A welding cell stands on a welded cabinet frame, split into two bays by a sheet partition. We need the member that runs front to back at the middle of the frame, once under the deck and once at the foot of the partition. It fits between 60 mm square members whose facing sides are 850 mm apart, and it is welded to both. The upper one also bears the middle of a steel deck that is screwed down only at its front and rear edges, about 2.2 kN spread over the length. The partition is held on the rail's centre line, on the side facing the bay opening, by M5 threads 300 mm either side of mid-length. The frame is coated after welding and stands in a dusty workshop. One piece should serve both places, 24 a year.

The rail is a beam with two threads in it. I saw it from 60 x 60 x 3 square tube in S235, 850 long, so it meets its 60 mm neighbours flush and welds all round. Under 2.2 kN the bending moment is 2200 x 850 / 8 = 234 N m. The section modulus is 11,900 mm³, so the stress is about 20 MPa, and the rail sags at most 0.24 mm even if the welds gave no restraint.

A 3 mm wall holds fewer than four turns of M5, too few for a screw that is undone in service. So I drill two 7.1 mm holes for rivet nuts, 300 either side of the middle and on the centre line. They go through one wall only and are drilled in a jig before welding. The pattern is symmetrical, so the lower rail is the same piece turned over, with its holes facing up.

The model, in CadQuery:

```python
"""Cross rail."""

import cadquery as cq

RIVET_NUT = {4: (6.1, 9), 5: (7.1, 11), 6: (9.1, 13)}
DEPTH = 970
TUBE, TUBE_WALL, TUBE_CORNER = 60, 3, 5
SPAN = DEPTH - 2 * TUBE
SIDE_PANEL_SCREWS = (-300, 300)


def tube(length, wide=TUBE, high=TUBE, wall=TUBE_WALL, corner=TUBE_CORNER):
    """A hollow section along X, centred."""
    outside = cq.Workplane("XY").box(length, wide, high).edges("|X").fillet(corner)
    inside = cq.Workplane("XY").box(length, wide - 2 * wall, high - 2 * wall).edges("|X").fillet(corner - wall)
    return outside.cut(inside)


rail = (
    tube(SPAN)
    .faces("<Z")
    .workplane(origin=(0, 0, 0))
    .pushPoints([(x, 0) for x in SIDE_PANEL_SCREWS])
    .hole(RIVET_NUT[5][0], TUBE_WALL)
)

result = rail
```
